Some users stand their own immersion chiller on the floor tray of a wheeled dryer. This part is the stop behind it, so that it stays put when the machine is rolled. The datum is the middle of the stop's front edge.

- The chiller's base is 275 mm front to rear. A second stop stands 279 mm in front of the datum.
- The tray is 6 mm steel with M6 threads right through it: at 14 mm behind the datum, 43 and 150 mm to each side, and at 80 mm behind, 43 mm to each side.
- Each countersunk screw tightens on a steel sleeve, 10 mm across and 7.5 mm high, that stands on the tray.
- Free floor: 109 mm to the rear, 398 mm across.
- The chiller may shove it with 300 N.
- Nothing may stick up where the chiller's base could catch.
- Glycol, water and alcohols drip on it.
- Yearly need: 40.

A stop for a chiller needs a straight edge and a flat top, so this is a plain plate, 354 x 97 x 10 mm. I rout it from polypropylene sheet, which stands glycol and the alcohols and is kinder to the tray's coating than a metal edge. A mould would make no sense for 40 a year.

The shove is small for it: even on 100 mm of its 10 mm edge, 300 N is only 0.3 MPa.

The thickness follows from the screws. At 10 mm, a 16 mm countersunk M6 sits flush and fills the tray's 6 mm thread without coming out below. Four of the six screws stand in a row 14 mm behind the front edge, close to where the chiller pushes, and leave about 7 mm of plastic in front of their heads.

Each hole is 10.2 mm, to pass the 10 mm sleeve, with a 90 degree countersink of 13.4 mm on top. The sleeve takes the screw's clamping force, and the outer part of the head holds the plastic down.

CAD program (CadQuery, mm):

```python
"""Rear cleat. The middle of its front edge is at x = 0, y = 255; y runs to the rear, and z = 0 is its top."""

import cadquery as cq

SIDES = (-1, 1)

SINK = 2.24  # head of an ISO 10642 screw, in diameters
CLEAT_T = 10
REAR_CLEAT_X = 177
REAR_CLEAT_Y = (255, 352)
REAR_CLEAT_HOLES = [(s * x, y) for s in SIDES for x, y in ((150, 269), (43, 269), (43, 335))]
CLEAT_HOLE = 10.2

result = (
    cq.Workplane("XY", origin=(0, REAR_CLEAT_Y[0], -CLEAT_T))
    .box(2 * REAR_CLEAT_X, REAR_CLEAT_Y[1] - REAR_CLEAT_Y[0], CLEAT_T, centered=(True, False, False))
    .faces(">Z")
    .workplane(origin=(0, 0, 0))
    .pushPoints(REAR_CLEAT_HOLES)
    .cskHole(CLEAT_HOLE, SINK * 6, 90)
)
```
